The analyzer's sampling station needs a cover round its left side and front. In plan, measure from the column's axis, with y to the rear; heights count from the base plate's top face.

The top plate sets the outline: sides at x = ±45, front at y = -49, both front corners cut at 45° over 14 mm and rounded to 14 mm. The top plate's underside is at 131. Inside, posts and back plate have faces at x = ±43.5. M3 threads wait at heights 33 and 103: at y = 166 on the left and y = -21 on the right. A removable panel takes over the right side from y = -15.7 back; the left side runs to y = 171. Cables leave at the front through an 18 mm grommet hole at x = 0, height 15. Milk splashes, wiping, 60 a year.

Faces at 43.5 mm inside and 45 mm outside leave room for a 1.5 mm skin. I use 5052 aluminium, which is laser-cut flat, rolled at the corners and powder coated against milk and wiping.

One piece covers the left side, the front and the first stretch of the right, so no upright seam faces the splashes. Its four 45° bends have the top plate's 14 mm radius. It is 130.4 mm high, 0.3 mm short of each plate, so coated edges don't bind. On the right it stops at y = -16.3, which leaves 0.6 mm to the removable panel.

Four 3.4 mm holes take M3 screws, two at each end of the wrap. They are separate from the panel's, so the panel comes off while this cover stays. The front has the 18 mm grommet hole.

The part in FreeCAD (millimetres):

```python
"""Station cover. The origin is on the column's axis, 12 mm below the base plate's top face: heights here are 12 more than the brief's."""

import math
import FreeCAD as App
import Part
from FreeCAD import Vector

UP = Vector(0, 0, 1)
RIGHT = Vector(1, 0, 0)
LEFT = Vector(-1, 0, 0)
BACK = Vector(0, 1, 0)
CLEAR = {2: 2.4, 2.5: 2.9, 3: 3.4, 4: 4.5, 5: 5.5, 6: 6.6}
TRACK_X = -72
STATION_X = 721
STATION_W, STATION_FRONT, STATION_FACET, STATION_R, STATION_TOP = 90, -49, 14, 14, 151
STATION_REAR, PLATE_T, STATION_FOOT, SKIN = 171, 8, 4, 1.5
FLOOR_Z, ROOF_Z = STATION_FOOT + PLATE_T, STATION_TOP - PLATE_T
SERVICE_Y = -16
POST_SCREWS = (-5, 5)
SKIN_SCREWS = (45, 115)
SKIN_REAR, SKIN_GAP = STATION_REAR - PLATE_T / 2 - 1, 0.3
CABLE_HOLE = 18


def drill(shape, d, depth, way, points):
    """The shape with a hole drilled at each point."""
    return shape.cut([Part.makeCylinder(d / 2, depth, Vector(*point), way) for point in points])


def parallel(points, radii, by):
    """The filleted line that runs at a distance to the left of another."""
    n = [Vector(-(b - a).y, (b - a).x, 0).normalize() for a, b in zip(points, points[1:])]
    moved = [points[0] + n[0] * by]
    moved += [q + (a + b) * (by / (1 + a.dot(b))) for q, a, b in zip(points[1:], n, n[1:])]
    moved.append(points[-1] + n[-1] * by)
    return moved, [r - math.copysign(1, a.cross(b).z) * by for r, a, b in zip(radii, n, n[1:])]


def fillet_polyline(points, radii):
    """The edges of a line with rounded corners."""
    edges = []
    start = points[0]
    for a, q, b, r in zip(points, points[1:], points[2:], radii):
        u = (a - q).normalize()
        v = (b - q).normalize()
        half = u.getAngle(v) / 2
        first = q + u * (r / math.tan(half))
        last = q + v * (r / math.tan(half))
        middle = q + (u + v).normalize() * (r / math.sin(half) - r)
        edges.append(Part.LineSegment(start, first).toShape())
        edges.append(Part.Arc(first, middle, last).toShape())
        start = last
    edges.append(Part.LineSegment(start, points[-1]).toShape())
    return edges


def strip(points, radii, t):
    """The section of a bent sheet: it lies t thick to the left of the filleted line."""
    inner, inner_radii = parallel(points, radii, t)
    edges = fillet_polyline(points, radii)
    edges.append(Part.LineSegment(points[-1], inner[-1]).toShape())
    edges += fillet_polyline(inner[::-1], inner_radii[::-1])
    edges.append(Part.LineSegment(inner[0], points[0]).toShape())
    return Part.Face(Part.Wire(edges))


STATION_AT = STATION_X - TRACK_X
CABLE_WAY = (STATION_AT, 27)


def station_plan(rear):
    """The station's sides and faceted front, from the left rear corner round to the right."""
    w = STATION_W / 2
    left = [(-w, rear), (-w, STATION_FRONT + STATION_FACET), (STATION_FACET - w, STATION_FRONT)]
    return left + [(-x, y) for x, y in left[::-1]]


plan = station_plan(STATION_REAR)[:-1] + [(STATION_W / 2, SERVICE_Y - SKIN_GAP)]
section = strip([Vector(x, y, FLOOR_Z + SKIN_GAP) for x, y in plan], [STATION_R] * 4, SKIN)
cover = section.extrude(UP * (ROOF_Z - FLOOR_Z - 2 * SKIN_GAP))
cover = drill(cover, CABLE_HOLE, SKIN, BACK, [(0, STATION_FRONT, CABLE_WAY[1])])
cover = drill(cover, CLEAR[3], SKIN, RIGHT, [(-STATION_W / 2, SKIN_REAR, z) for z in SKIN_SCREWS])
cover = drill(cover, CLEAR[3], SKIN, LEFT, [(STATION_W / 2, SERVICE_Y + POST_SCREWS[0], z) for z in SKIN_SCREWS])

result = cover
Part.show(result)
```
